An operator's control box stands on a cranked steel tube of 42.4 mm, and the tube needs the same connecting piece at its foot and at its head. At the foot, screws come up through a 10 mm deck and reach 6 mm beyond it; at the head, screws come down through a 5 mm box floor and reach 7 mm beyond, in both cases four M6 on a 64 mm circle at 45° to the machine's axes. Someone pushing the box brings up to 130 N m to the foot, cables run inside the tube, and 24 pieces are needed a year for a hall that is wiped daily.

The tube is stainless and gets welded, so this is a laser-cut ring of 304, 8 mm thick. The threads are in the ring itself: the screws reach 6 or 7 mm into it and do not come through, and nobody has to hold nuts.

The 42.6 mm bore slides over the tube with 0.1 mm all round, which centres the ring but does not hold it square: that play allows 1.4° of tilt over the full 8 mm, and almost 4° at the foot, where the tube enters the ring by only 3 mm to leave room for the weld. So ring and tube are set square in a jig and tacked before they are welded. The ring is 84 mm across and leaves 7 mm of metal outside the threads and 7.7 mm inside. When 130 N m tilts it about its rim, the most loaded screw takes about 1.1 kN in the worst direction, a light load for M6. The ring is flat and alike on both faces, so one part serves both ends.

The model, in build123d:

```python
"""Post flange."""

import math
from functools import cache
from build123d import *

POST_D = 42.4
POST_FLANGE, POST_FLANGE_T, POST_PCD = 84, 8, 64
PZ = (0, 0, 1)
DOWN = (Align.CENTER, Align.CENTER, Align.MAX)
CUT = Mode.SUBTRACT


def facing(way, points):
    """Places at the points, with +z along way: the mouths of holes, and the screws in them."""
    return [Location(Plane(p, z_dir=way)) for p in points]


def level(z, points):
    return [(x, y, z) for x, y in points]


def polar(r, angle):
    return r * math.cos(math.radians(angle)), r * math.sin(math.radians(angle))


def ring(pcd, count, start=0, x=0, y=0):
    return [(x + u, y + v) for u, v in (polar(pcd / 2, start + 360 * i / count) for i in range(count))]


def drill(way, points, d, depth):
    with Locations(*facing(way, points)):
        Cylinder(d / 2, depth, align=DOWN, mode=CUT)


def round_face(d):
    return Face(Wire.make_circle(d / 2))


def plate(face, thickness, *holes):
    """A flat piece with through holes, given as (diameter, points)."""
    with BuildPart() as flat:
        extrude(face, thickness, dir=PZ)
        for d, points in holes:
            drill(PZ, level(thickness, points), d, thickness)
    return flat.part


@cache
def make_post_flange():
    return plate(round_face(POST_FLANGE), POST_FLANGE_T, (POST_D + 0.2, [(0, 0)]), (6, ring(POST_PCD, 4, 45)))


result = make_post_flange()
```
